A warehouse robot charges through two copper bars on its side. I need the insulator that holds them on the steel cover; 200 a year.

Take the middle of the contact field as datum, in mm, horizontal first.
- Each bar is 84 × 20 × 5, centred at 14 above or below the datum. It is held by two M5 screws at ±28, with nuts behind.
- The cover is 2 mm steel sheet. It has a window of 80 × 50 behind the field, and four 4.5 mm holes at (±49, ±25) for M4 screws.

The system is 48 V, and charges at up to 58 V. The station's contacts press on the bars each time the robot docks. The air is dry but dusty. No screw head may stand proud of the insulator, since the station slides along it.

The piece must insulate 58 V, cover the window and stay stiff under the pressing contacts. Phenolic laminate, 5 mm thick, does this, and it holds its shape if a contact gets warm. At 200 a year it is milled from sheet; a mould wouldn't pay.

The outline is 114 × 66 mm with 4 mm corners. It laps the 80 × 50 mm window by 17 mm at the ends and 8 mm above and below, so the cover backs its whole rim.

The four fixing holes at (±49, ±25) are countersunk for M4, which keeps the heads flush. About 3 mm of laminate remains between each head and the nearest bar.

Four plain 5.5 mm holes at (±28, ±14) take the bars' screws. Their nuts lie inside the window, about 6 mm from the steel. The bars themselves end up 8 mm apart.

The model, in OpenSCAD:

```openscad
// Contact plate.

$fn = 96;

SIDES = [-1, 1];  // left, right; or lower, upper
CLEAR_M4 = 4.5;  // ISO 273
CLEAR_M5 = 5.5;
CONTACT_W = 114;
CONTACT_H = 66;
CONTACT_T = 5;
CONTACT_R = 4;
CONTACT_SCREWS = [for (i = SIDES, j = SIDES) [i * 49, j * 25]];
BAR_Z = 14;
BAR_SCREW = 28;
eps = 0.01;


// Plain hole that goes up from the origin.
module hole(d, depth) {
    translate([0, 0, -eps])
        cylinder(d = d, h = depth + 2 * eps);
}

// Clearance hole for an ISO 10642 head, down from the origin.
module countersunk(m, d, depth) {
    sink = 1.12 * m - d / 2;
    translate([0, 0, -depth])
        hole(d, depth);
    // The 90 degree cone runs on past the face by eps.
    translate([0, 0, -sink])
        cylinder(r1 = d / 2, r2 = 1.12 * m + eps, h = sink + eps);
}

difference() {
    linear_extrude(CONTACT_T)
        offset(r = CONTACT_R)
            square([CONTACT_W - 2 * CONTACT_R, CONTACT_H - 2 * CONTACT_R], center = true);

    for (p = CONTACT_SCREWS)
        translate([p[0], p[1], CONTACT_T])
            countersunk(4, CLEAR_M4, CONTACT_T);

    for (i = SIDES, j = SIDES)
        translate([i * BAR_SCREW, j * BAR_Z, 0])
            hole(CLEAR_M5, CONTACT_T);
}
```
